- Job: one half of a floor beam that carries a guide rail for the moving bridge of a panel cutting machine.
- Datum: the joint face between the two halves.
- A joint flange fills the first 17 mm. The half ends 5880 mm from the datum, where a flat plate closes it.
- Feet carry it from below every 1080 mm. Height from its underside to the rail's seat pad: 250 mm.
- The seat pad on top is 110 mm wide.
- Load: two guide blocks, 1080 mm apart, run along it; the heavier one presses down with 13 kN. Sag between feet: under 0.05 mm.
- Indoors, dusty, painted surroundings.
- 48 a year.

Sag decides this part, not strength. I take a rectangular hollow section, 200 x 250 x 12 mm in S355, and saw it to 5880 - 17 = 5863 mm.

With the heavier block midway between two feet, it sags 13,000 x 1080³ / (48 x 210,000 x 86 x 10⁶) = 0.019 mm. The stress is only about 5 MPa. The 12 mm wall also gives the welds of pad, feet and stops something solid to hold.

The 200 mm width leaves 45 mm beside the 110 mm pad if that is centred, so the pad can also sit off centre. A closed section resists the twist that an off-centre rail brings; an I-beam would not.

At 48 a year, a stock tube with two square cuts beats a box welded from four plates. There are no holes: everything else is welded on, and the seats are machined after that.

CAD program (FreeCAD, mm):

```python
"""Beam tube, drawn standing on end: z = 0 is its sawn end at the joint flange, 17 mm from the joint face, and its 250 mm height lies along y."""

import FreeCAD as App
import Part
from FreeCAD import Vector

BEAM_W, BEAM_H, BEAM_WALL = 200, 250, 12
X_PAD_L = 2940  # two pads lie end to end under one seat
HALF_BEAM = 2 * X_PAD_L
FLANGE_T = 17


def rounded_bar(w, h, radius, length):
    """A bar centred on the z axis, with its four long edges rounded."""
    bar = Part.makeBox(w, h, length, Vector(-w / 2, -h / 2, 0))
    long_edges = [e for e in bar.Edges if e.BoundBox.ZLength > length / 2]
    return bar.makeFillet(radius, long_edges)


def hollow_section(w, h, wall, length):
    """A sawn box section that stands on the XY plane."""
    outer = rounded_bar(w, h, 2 * wall, length)
    inner = rounded_bar(w - 2 * wall, h - 2 * wall, wall, length)
    return outer.cut(inner)


result = hollow_section(BEAM_W, BEAM_H, BEAM_WALL, HALF_BEAM - FLANGE_T)
Part.show(result)
```
